- Holds the outer of two bearings of a robot's wrist shaft, where the shaft leaves the forearm tube.
- Datum: the shaft's axis at the tube's outer face.
- Tube: wall 3 mm, which may be cut open; not accurate enough to locate a bearing. From the axis it reaches 49 mm forward, 26 up and 44 down, where its long edges are rounded by 3 mm.
- Gear case inside the tube: flat face 3 mm in from the datum, with a 42 mm bore on the axis. It holds the other bearing.
- Bearing: 17 x 30 x 7, sealed, its outer side 10 mm outside the tube.
- The shaft's 62 mm flange turns 11 mm outside the tube.
- Behind the bearing the shaft carries a 25 mm spacer and then two 40 mm disc springs, which turn in the gear case's bore from 4.2 mm inside its face.
- Four M4 button heads stand 2.2 mm proud of the tube, 41 mm fore and aft and 9 mm up and down.
- Radial load about 1.2 kN. Rain outside, grease inside.
- Yearly need: 6.

Both bearings must line up, and the tube is too rough to do it. So the carrier ignores the tube. A 66 x 30 mm pad reaches through a window in the wall and seats on the gear case, and a 42 mm pilot enters the case's bore by 3 mm. Four countersunk M4 screws pass through the pad, so the clamping is metal to metal.

The outer flange, 96 x 50 mm, stops 1 mm short of the tube. That gap takes a squeezed sponge gasket, which keeps the rain out and carries no load. Pockets 2 mm deep clear the four screw heads.

The bearing goes in from outside, flush with the face, against a shoulder with a 26.5 mm bore. The shaft's flange then runs 1 mm clear.

Pad, pilot and seat have to be true to each other, so the part is milled from one block of 6061.

The model, in FreeCAD:

```python
"""Wrist bearing carrier. It seats on the gear case; its flange only squeezes a gasket onto the tube.
The brief's datum lies at (-30, 445, 151); x points into the tube, y forward and z up."""

import FreeCAD as App
import Part
from FreeCAD import Vector

RIGHT = Vector(1, 0, 0)
LEFT = Vector(-1, 0, 0)
BOTH = (-1, 1)
CLEARANCE = {2.5: 2.9, 3: 3.4, 4: 4.5, 5: 5.5, 6: 6.6, 8: 9, 10: 11}
SLIP = 0.04
TIGHT = 0.012
LEAD_IN = 0.5

GASKET_GAP = 1
FOREARM_L = 445
WRIST_OFFSET = 151
TUBE_X = (-30, 40)
CASE_X = (-27, 13)
CARRIER_T = 10
CARRIER_PILOT = 42
CARRIER_PAD, CARRIER_END_X = (33, 15), -24  # its pad reaches through the tube's wall to the case
WRIST_BEARING_OUTSIDE, WRIST_BEARING_WIDTH = 30, 7  # 6903
CARRIER_SCREW_SIZE, CARRIER_SCREW_LENGTH = 4, 25  # ISO10642
CARRIER_SCREWS = [Vector(TUBE_X[0] - CARRIER_T, FOREARM_L + y * 27, WRIST_OFFSET + z * 8) for y in BOTH for z in BOTH]
CASE_SCREWS = [Vector(TUBE_X[0], FOREARM_L + y * 41, WRIST_OFFSET + z * 9) for y in BOTH for z in BOTH]


def rods(d, starts, way, length):
    return [Part.makeCylinder(d / 2, length, start, way) for start in starts]


def cones(d, starts, way):
    """Countersinks of 90 degrees."""
    return [Part.makeCone(d / 2, 0.5, d / 2 - 0.5, start, way) for start in starts]


def seat(d, start, way, depth):
    """A bore for a bearing or a pilot, with its lead-in."""
    lead_in = Part.makeCone(d / 2 + LEAD_IN, d / 2 - LEAD_IN, 2 * LEAD_IN, start, way)
    return rods(d, [start], way, depth) + [lead_in]


def round_wrist(half_y, half_z, radius, low, high):
    """A block around the wrist's axis from x = low to high, with rounded corners."""
    corner = Vector(low, FOREARM_L - half_y, WRIST_OFFSET - half_z)
    block = Part.makeBox(high - low, 2 * half_y, 2 * half_z, corner)
    return block.makeFillet(radius, [e for e in block.Edges if e.BoundBox.XLength > 1])


face_x, inner = TUBE_X[0] - CARRIER_T, TUBE_X[0] - GASKET_GAP
face = Vector(face_x, FOREARM_L, WRIST_OFFSET)

flange = round_wrist(48, 25, 16, face_x, inner)
pad = round_wrist(*CARRIER_PAD, 6, inner, CASE_X[0])
pilot = rods(CARRIER_PILOT - SLIP, [face], RIGHT, CARRIER_END_X - face_x)
carrier = flange.multiFuse([pad] + pilot).removeSplitter()

cuts = rods(26.5, [face], RIGHT, 30)
cuts += seat(WRIST_BEARING_OUTSIDE - TIGHT, face, RIGHT, WRIST_BEARING_WIDTH)
cuts += rods(8.5, CASE_SCREWS, LEFT, 3)
# Clearance holes, countersunk for the heads
cuts += rods(CLEARANCE[CARRIER_SCREW_SIZE], CARRIER_SCREWS, RIGHT, CARRIER_SCREW_LENGTH)
cuts += cones(2.25 * CARRIER_SCREW_SIZE, CARRIER_SCREWS, RIGHT)
for tool in cuts:
    carrier = carrier.cut(tool)

result = carrier.removeSplitter()
Part.show(result)
```
